We need the cylindrical outer wall of a vacuum-insulated freezer tank. Heights are from the wall's lower edge.

- A dished head closes each end, at 0 and at 835 mm. Both heads are 800 mm across at the rim; the lower is 3 mm thick and the upper 5 mm. The joints must hold a high vacuum for years.
- Inside hangs the cold vessel in its insulation, 776 mm across. The two must not touch.
- Two handles are welded on, on opposite sides, centred at 723 mm.

The space inside is evacuated, so the wall carries 1 bar from outside, and the heads press on its ends with 50 kN. It stands in a laboratory, gets wiped down, and will be knocked by trolleys. We build 100 a year.

Outside pressure makes this a buckling problem. A perfect cylinder 800 mm across, 835 mm long and 3 mm thick buckles at about 0.42 MPa, against a load of 0.1. At 2 mm it would be 0.15 MPa, and a dent could use up that margin. So the wall is 3 mm. The heads' end load adds only 50,000 / 7,500 = 7 MPa.

Stainless 304 welds cleanly to the heads, gives off little gas into the vacuum and needs no paint. At 100 a year a laser-cut sheet, rolled and closed with one seam at the rear, needs no tool of its own.

The outside matches the heads' 800 mm, so the girth welds run on flush edges. The bore is then 794 mm, which leaves 9 mm all round the insulation. The shell stays a plain tube with no openings, so there is nothing else to leak.

The part in CadQuery (millimetres):

```python
"""Outer shell."""

import cadquery as cq

TANK_R, SHELL_T, SHELL_Z = 400, 3, (190, 1025)

d = 2 * TANK_R
bore = 2 * (TANK_R - SHELL_T)
length = SHELL_Z[1] - SHELL_Z[0]

result = cq.Workplane("XY").circle(d / 2).circle(bore / 2).extrude(length)
```
